Each rotor of our hexacopter needs a bracket from the boom's end to the motor. Set the datum at the centre of the tube's end, x outward, z up. The motor's axis is upright at x 32, and its base sits at z 8 on four M3 threads on a 25 mm circle, at 45° to the boom. Its spinning bell, 47 mm across, starts at z 15.

The boom's end face has two lands 18.04 mm apart and 3.2 mm holes at y ±3.8, z 6, reached from inside the tube. Leads leave above z 11, and an air opening lies below z −1; keep both free. Thrust is 25 N upward, and torque 0.54 N m. Customers may fit motors with smaller bolt circles, down to 19 mm. The bracket stands in the propeller's wash and helps to cool the boom. 600 a year.

Cooling and stiffness both ask for metal, so I mill it in one piece from 6061-T6, from above and below.

A 4 mm plate runs out to a 38 mm disc under the motor. At the foot it is 18 mm wide and carries 25 N × 22 mm = 0.55 N m, or 11.5 MPa on 48 mm³. Radii of 6 mm lead into the disc.

The foot is 10 × 18 × 9 mm. It fits between the lands with 0.04 mm play, so they keep the motor upright. From z 1.5 to 10.5 it clears air opening, leads and bell. Two M3 threads, 6 mm deep, face the tube.

The four motor holes are radial slots, 3.2 mm wide, which take bolt circles from 19 to 25 mm. Four more slots between them, and an 8 mm hole in the middle, lighten the disc.

The part in CadQuery (millimetres):

```python
"""Motor plate. Origin at the tube's end, x outward."""

from math import radians, tan
import cadquery as cq

PITCH = {2: 0.4, 2.5: 0.45, 3: 0.5, 4: 0.7, 6: 1.0}
TAP_DRILL = {2: 1.6, 2.5: 2.05, 3: 2.5, 4: 3.3, 6: 5.0}
CLEAR = {2: 2.2, 2.5: 2.7, 3: 3.2}
MOTOR_OUT = 32
MOUNT_D, MOUNT_LOW, MOUNT_TOP, MOTOR_PCD = 38, 4, 8, 25
FOOT_L, FOOT_W, FOOT_H, FOOT_SCREW_Y, FOOT_THREAD = 10, 18, 9, 3.8, 6
FOOT_Z = (MOUNT_LOW + MOUNT_TOP) / 2
SIDES = (1, -1)


def drilled_depth(d, thread, run=3):
    """A blind hole runs on for some pitches past its thread."""
    return round(thread + run * PITCH[d], 1)


def blind_thread(body, at, d, depth, run=3):
    """Cuts a blind tapped hole along x, with the tapping drill's run and point."""
    r, end = TAP_DRILL[d] / 2, drilled_depth(d, depth, run)
    hole = (
        cq.Workplane("XY", origin=at)
        .polyline([
            (0, 0),
            (0, d / 2),
            (depth, d / 2),
            (depth, r),
            (end, r),
            (end + r / tan(radians(59)), 0),
        ])
        .close()
        .revolve(360, (0, 0, 0), (1, 0, 0))
    )
    return body.cut(hole)


thickness = MOUNT_TOP - MOUNT_LOW
mount = (
    cq.Workplane("XY", origin=(MOTOR_OUT, 0, MOUNT_LOW))
    .circle(MOUNT_D / 2)
    .extrude(thickness)
)
openings = (
    cq.Workplane("XY", origin=(MOTOR_OUT, 0, MOUNT_LOW))
    .circle(4)
    .polarArray(MOTOR_PCD / 2 - 1.5, 45, 360, 4)
    .slot2D(3 + CLEAR[3], CLEAR[3])
    .polarArray(11.5, 0, 360, 4)
    .slot2D(6 + CLEAR[3], CLEAR[3])
    .extrude(thickness)
)
foot = cq.Workplane("XY", origin=(FOOT_L / 2, 0, FOOT_Z)).box(FOOT_L, FOOT_W, FOOT_H)

result = (
    cq.Workplane("XY", origin=(0, 0, MOUNT_LOW))
    .box(MOTOR_OUT, FOOT_W, thickness, centered=(False, True, False))
    .union(mount)
    .edges("|Z")
    .edges(cq.selectors.BoxSelector(
        (MOTOR_OUT - MOUNT_D / 2, -FOOT_W, 0), (MOTOR_OUT, FOOT_W, MOUNT_TOP)
    ))
    .fillet(6)
    .cut(openings)
    .union(foot)
)
for t in SIDES:
    result = blind_thread(result, (0, t * FOOT_SCREW_Y, FOOT_Z), 3, FOOT_THREAD)
```
